- Users of a teaching robot bolt their own equipment to this part, which is the robot's roof.
- Load: 15 kg (147 N), spread over the surface.
- It rests on four 20 mm square posts with M5 threads. From the centre between the wheels, x to the rear: (-172.5, ±97.5) and (180, ±100.5) mm.
- Equipment comes with M3 or M5 screws in many patterns, and with cables that run down into the bay below.
- A hand must reach the bay's middle, around (-10, 0), without taking this part off.
- The robot is lifted by one person, so every 100 g counts.
- Dry indoor use. 400 a year.

A flat plate gives users the most freedom, and at 400 a year a laser cuts any hole pattern without a tool. I use 1.9 mm 6061-T6, brushed and anodised, at about 0.34 kg.

Besides the four post holes there are 22 holes of 5.5 mm for M5 and 60 of 3.2 mm for M3. Eight holes of 14 to 23 mm pass cables. The 88 x 114 mm window admits a hand.

The window also makes the weakest section. Beside it, less the 5.5 mm holes, 51 mm of sheet remains. With the load spread and the ends taken as hinged, 147 x 352.5 / 8 = 6,480 N mm over 30.7 mm³ gives 211 MPa, against a yield of 240. It would sag about 20 mm. The clamped posts reduce that, but heavy equipment should have a stiff base reaching toward them. This needs a load test.

CAD program (CadQuery, mm):

```python
"""Top deck."""

import cadquery as cq

M5_CLEAR = 5.5


def both_sides(*points):
    """Each point and its twin across the centre line."""
    return [(x, side * y) for x, y in points for side in (-1, 1)]


DECK_T = 1.9  # stock sheet nearest to 2
DECK_FRONT = -196
DECK_REAR = DECK_FRONT + 386.5
DECK_HALF = 238.2 / 2
WAIST_HALF = 88
DECK_CORNER_R, WINDOW_R = 3, 1
DECK_OUTLINE = [(DECK_FRONT, WAIST_HALF), (-173, DECK_HALF), (-128, DECK_HALF), (-101.5, WAIST_HALF),
                (63, WAIST_HALF), (104, DECK_HALF), (DECK_REAR, DECK_HALF)]
TOP_WINDOW = ((-10, 0), 88, 114)
UPPER_POSTS = both_sides((-172.5, 97.5), (180, 100.5))
WAIST_POST = (-50.5, -76.5)
LOWER_POSTS = [*both_sides((-185.5, 71.5), (92, 90.5)), WAIST_POST]
TOP_HOLES = {
    M5_CLEAR: [*UPPER_POSTS, *LOWER_POSTS, (WAIST_POST[0], -WAIST_POST[1]), (-185.5, 0), (-169, 0), *both_sides((-136, 99), (-96, 76.5), (-1, 76.5), (116, 109), (152, 109), (177, 48), (152, 44))],
    4: [*both_sides((46, 53), (-126, 34), (-59, 34), (152, 51)), (83, 54)],
    3.2: [*both_sides((-165, 31), (-160, 34.5), (-155, 31), (-126, 28), (-124, 20), (-114, 21), (-116, 34), (-93, 35), (-59, 20), (-72, 21), (-9, 71), (42, 28), (52, 28), (52, 21),
                      (65, 35), (74, 21), (95, 21), (114, 21), (163, 20), (186, 12), (71, 70), (150, 70), (152, 102), (84, 68)),
          (-97, -28), (-97, -44), (-104, -58), (-104, -64), (-81, -64), (-68, -58), (-70, -29), (-78, -36), (-70, -41), (-80, -21), (35, -64), (73, -64)],
    2.5: [(-102, 43), (-84, 43), (-84, 29), (-86, 15), (-86, -13), (62, 60), (73, 79), (85, 41), (75, 38), (74, 29), (43, 35), (41, 20), (57, 15), (64, 15), (141, 56), (133, 38), (163, 35), (46, 0), (102, 0)],
    14: [(114, 0), *both_sides((122, 54))],
    17: [(115, -84)],
    23: [(-94, 0), (71, 0), (141, -4), (98, -55)],
}

deck = (
    cq.Workplane("XY")
    .polyline([(x, -y) for x, y in DECK_OUTLINE] + DECK_OUTLINE[::-1])
    .close()
    .extrude(DECK_T)
    .edges("|Z and (not >X)")
    .fillet(DECK_CORNER_R)
    .edges("|Z and >X")
    .fillet(10)
)

centre, *size = TOP_WINDOW
window = cq.Workplane("XY").center(*centre).rect(*size).extrude(DECK_T).edges("|Z").fillet(WINDOW_R)
deck = deck.cut(window)

for d, places in TOP_HOLES.items():
    deck = deck.pushPoints(places).circle(d / 2).cutThruAll()

result = deck
```
